Joins a drone's tubular landing leg to the underside of a frame rail.

Datum: the point where the leg's axis meets the rail's flat underside; x outward from the aircraft, y along the rail, z up.
- Going down, the leg leans 28° toward +y in its loop's plane, and that plane leans 7.8° toward +x.
- Leg: 25 mm tube. Its end lies 18 mm from the datum along the axis, and a 5.3 mm cross hole 58 mm from it.
- Rail: 30 mm wide with corners of radius 3, so the flat of its underside is 24 mm wide. M6 screws come down through it at y = ±38.
- Load: the 125 kg aircraft rests on two legs, so 610 N pushes up at a foot 132 mm along y and 64 mm out.
- Mud, fertiliser and daily washing.
- 40,000 a year; a bent leg must be replaceable.

A compound angle with a flange and a deep socket is costly to machine from solid but simple to cast, so this is A380, die-cast, then bored and drilled. The tube sits 58 mm deep in a 25.1 mm bore and stops on a shoulder; an M5 bolt across it lets a bent leg come out.

The flange is 100 mm long, so the foot's load acts 82 mm beyond its end: 610 × 0.082 = 50 N m. The far screw, 88 mm from that end, takes about 0.6 kN. Sideways the flange bears only as far as the edge of the rail's flat, 12 mm from the screws. The load acts 52 mm outside that edge, and its 32 N m adds about 1.3 kN to each screw. Bosses under the flange lengthen the M6 threads, and two tapering gussets carry the moment from barrel to flange.

The leg stands 29° off the flange's normal. I slope the flange's edges and bosses by 31°, so they still release when the die opens along the barrel.

CAD program (CadQuery, mm):

```python
"""Leg socket B. The origin is the brief's datum, but z runs up the leg's axis, so the flange lies tilted."""

import math
import cadquery as cq

SIDES = (1, -1)
DIE_DRAFT = 1.5
LEG_D = 25
LEG_LEAN = 7.8
LEG_RAKE = 28
SOCKET_D, SOCKET_LENGTH, SOCKET_SEAT, SOCKET_BOLT, SOCKET_SCREW = 34, 76, 18, 58, 38


def tan(angle):
    return math.tan(math.radians(angle))


def outline(plane, z, x0, x1, y, r):
    """A rectangle from x0 to x1 and -y to y, with corners of radius r, at height z over the plane."""
    k = r * (1 - math.sqrt(0.5))
    return (
        cq.Workplane(plane)
        .workplane(offset=z)
        .moveTo(x0, r - y)
        .threePointArc((x0 + k, k - y), (x0 + r, -y))
        .lineTo(x1 - r, -y)
        .threePointArc((x1 - k, k - y), (x1, r - y))
        .lineTo(x1, y - r)
        .threePointArc((x1 - k, y - k), (x1 - r, y))
        .lineTo(x0 + r, y)
        .threePointArc((x0 + k, y - k), (x0, y - r))
        .close()
        .val()
    )


def peg(at, along, d, length, draft):
    """A round boss or core pin that narrows from d."""
    return cq.Solid.makeCone(d / 2, d / 2 - length * tan(draft), length, cq.Vector(at), cq.Vector(along))


# The rail's underside, seen from a left leg.
flange = cq.Plane(
    cq.Location((0, 0, 0), (1, 0, 0), -LEG_RAKE) * cq.Location((0, 0, 0), (0, 1, 0), LEG_LEAN)
)
down = flange.zDir * -1

socket = cq.Workplane(obj=peg((0, 0, 12), (0, 0, -1), SOCKET_D, SOCKET_LENGTH + 12, 0.75))

for s in SIDES:  # gussets
    root = flange.toWorldCoords((0, s * (SOCKET_SCREW - 8), 0))
    run = math.hypot(root.x, root.y)
    upright = cq.Plane((0, 0, 0), (root.x, root.y, 0), (0, 0, 1))
    gusset = cq.Solid.makeLoft(
        [outline(upright, root.z + 6, 10, run + 2, 3, 1), outline(upright, -48, 10, 15.5, 2, 1)], True
    )
    socket = socket.union(cq.Workplane(obj=gusset))

# trim everything inside the flange's thickness
socket = socket.cut(cq.Workplane(flange).workplane(offset=-3).rect(200, 200).extrude(100))

# flange, narrowing downward
inset = 6 * tan(31)
plate = cq.Solid.makeLoft(
    [
        outline(flange, 0, -22, 22, SOCKET_SCREW + 12, 12),
        outline(flange, -6, inset - 22, 22 - inset, SOCKET_SCREW + 12 - inset, 12 - inset),
    ],
    True,
)
socket = socket.union(cq.Workplane(obj=plate))
for s in SIDES:
    boss = peg(flange.toWorldCoords((0, s * SOCKET_SCREW, -5)), down, 16, 3.6, 31)
    socket = socket.union(cq.Workplane(obj=boss))

# core above the tube's seat
core = peg((0, 0, -SOCKET_SEAT), (0, 0, 1), LEG_D - 4, SOCKET_SEAT + 12, DIE_DRAFT)
socket = socket.cut(cq.Workplane(obj=core))

# bore for the tube
r = LEG_D / 2 + 0.05
bore = (
    cq.Workplane("XZ")
    .polyline(
        [
            (0, -SOCKET_LENGTH),
            (r + 0.5, -SOCKET_LENGTH),
            (r, 0.5 - SOCKET_LENGTH),
            (r, -SOCKET_SEAT),
            (0, -SOCKET_SEAT),
        ]
    )
    .close()
    .revolve(360, (0, 0, 0), (0, 1, 0))
)
socket = socket.cut(bore)

# M6 screws, drawn at their major diameter, and the cross bolt
screws = (
    cq.Workplane(flange)
    .workplane(offset=1)
    .pushPoints([(0, s * SOCKET_SCREW) for s in SIDES])
    .circle(6 / 2)
    .extrude(-12)
)
bolt = (
    cq.Workplane("YZ", origin=(SOCKET_D / 2 + 1, 0, -SOCKET_BOLT))
    .circle(5.3 / 2)
    .extrude(-(SOCKET_D + 1))
)

result = socket.cut(screws).cut(bolt)
```
